- Fixed side of the rubber suspension from which a drone's camera gimbal hangs.
- Datum: the pan axis, nose toward −y.
- Above it: a printed housing, 54 x 46 mm, with 2.9 mm screws going up at (±22, ±18). A controller board, 30 x 30 mm, is taped to the plate inside that housing.
- Below it: four damper balls at (±48, −30) and (±36, 30). Their necks are 8 mm across and snap into 2 mm sheet; the balls are 16 mm across.
- Camera leads go down through the middle.
- The gimbal weighs 0.7 kg and pulls with about 82 N in a hard landing.
- One per aircraft, 80 a year.

The dampers lie outside the housing, so the plate has to reach out to four points and close the housing's open underside at the same time.

It is laser-cut from 2 mm 5052, the thickness that the damper necks grip, then tumbled so that no edge cuts the rubber, and anodised.

The middle is 58 x 50 mm, 2 mm larger than the housing all round. Four arms, 18 mm wide with round ends, run out to the 8 mm damper holes and leave 5 mm of metal round each. A full rectangle would add weight between the arms and carry nothing there.

In a hard landing each arm takes about 21 N at 22 mm from the middle part: 470 N mm / 12 mm³ = 39 MPa, a fifth of the yield.

A 22 mm hole on the axis lets the leads through with slack, so that they do not stiffen the suspension.

The part in build123d (millimetres):

```python
"""Upper damper plate."""

from build123d import *

def corners(w, l):
    return [(x * w / 2, y * l / 2) for x in (1, -1) for y in (1, -1)]


PLATE_T = 2
CLEAR = {2: 2.4, 2.5: 2.9, 3: 3.4, 4: 4.5, 5: 5.5}
DAMPERS = [(48, -30), (-48, -30), (36, 30), (-36, 30)]
DAMPER_HOLE = 8
DAMPER_PAD = 18
CABLE_WINDOW = 22
RISER = (54, 46)
RISER_SCREWS = corners(44, 36)
CUT = Mode.SUBTRACT


def damper_outline(waist):
    with BuildSketch() as s:
        RectangleRounded(*waist, 6)
        for x, y in DAMPERS:
            SlotCenterPoint((x / 2, y / 2), (x, y), DAMPER_PAD)
    return s.sketch


shape = damper_outline((RISER[0] + 4, RISER[1] + 4))
holes = [(DAMPER_HOLE, DAMPERS), (CABLE_WINDOW, [(0, 0)]), (CLEAR[3], RISER_SCREWS)]
thickness = PLATE_T

with BuildPart() as p:
    with BuildSketch():
        add(shape)
        for d, places in holes:
            with Locations(*places):
                Circle(d / 2, mode=CUT)
    extrude(amount=thickness)

result = p.part
```
